At the end of a burette's outlet hose a small jet shapes the stream and lets single drops of at most 0.06 ml fall. The hose is soft silicone, 4 mm in bore and 6 mm outside. With the jet's shank in it, it must still pass through a 7.4 mm hole when the hose is changed, and the joint must hold a 0.7 m column of liquid while a user can still pull it apart. Dilute acids and alkalis pass through at room temperature, and nothing may leach into them. The yearly number is 5,000.

The drop sets the tip. Water hanging on a 2.2 mm rim is held by at most π × 2.2 × 0.072 = 0.50 mN, which is 0.05 ml. The orifice is 0.8 mm, so the tip's wall is 0.7 mm.

Medical-grade PP is clean and resists the titrants. The jet is moulded round one tapered pin, about 2.8 mm in the shank, which shuts off at the orifice.

Three barbs hold the hose, with crests of 5.2 mm and waists of 4.4 mm in its 4 mm bore. The stretched hose is then 2 × √(3² − 2² + 2.6²) = 6.9 mm across and passes the hole. The barbs take 10.5 mm of length, and the hose ends on a 5.5 mm shoulder. Slides form the barbs, except the first, which has no seam and makes the seal.

The part in CadQuery (millimetres):

```python
"""Jet. From the shoulder that the hose ends on, with the tip along Z."""

import cadquery as cq

HOSE_BORE = 4
JET_D, JET_L, TIP_D = 5.5, 17, 2.2
CREST, WAIST = 1.3, 1.1  # the barbs' diameters, in bores of the hose
BARBS, BARB_L, JET_BORE, ORIFICE = 3, 3.5, 2.8, 0.8  # the jet's shank


def turned(*points):
    """A solid about Z from (r, z) corners; a third number rounds that corner."""
    corners = [p[:2] for p in points]
    section = cq.Sketch().polygon(corners + corners[:1])
    for r, z, radius in (p for p in points if len(p) == 3):
        section = section.vertices(cq.selectors.NearestToPointSelector((r, z, 0))).fillet(radius).reset()
    return cq.Workplane("XZ").placeSketch(section).revolve(360, (0, 0, 0), (0, 1, 0))


waist, crest, bore = WAIST * HOSE_BORE / 2, CREST * HOSE_BORE / 2, JET_BORE / 2
barbs = [(r, z - k * BARB_L) for k in range(BARBS, 0, -1) for r, z in ((waist, 0), (crest, BARB_L - 1), (waist, BARB_L - 0.9))]

result = turned((bore + 0.1, -BARBS * BARB_L), *barbs, (waist, 0), (JET_D / 2, 0), (JET_D / 2 - 0.1, 4, 10), (TIP_D / 2, JET_L), (ORIFICE / 2, JET_L), (bore - 0.05, 6))
```
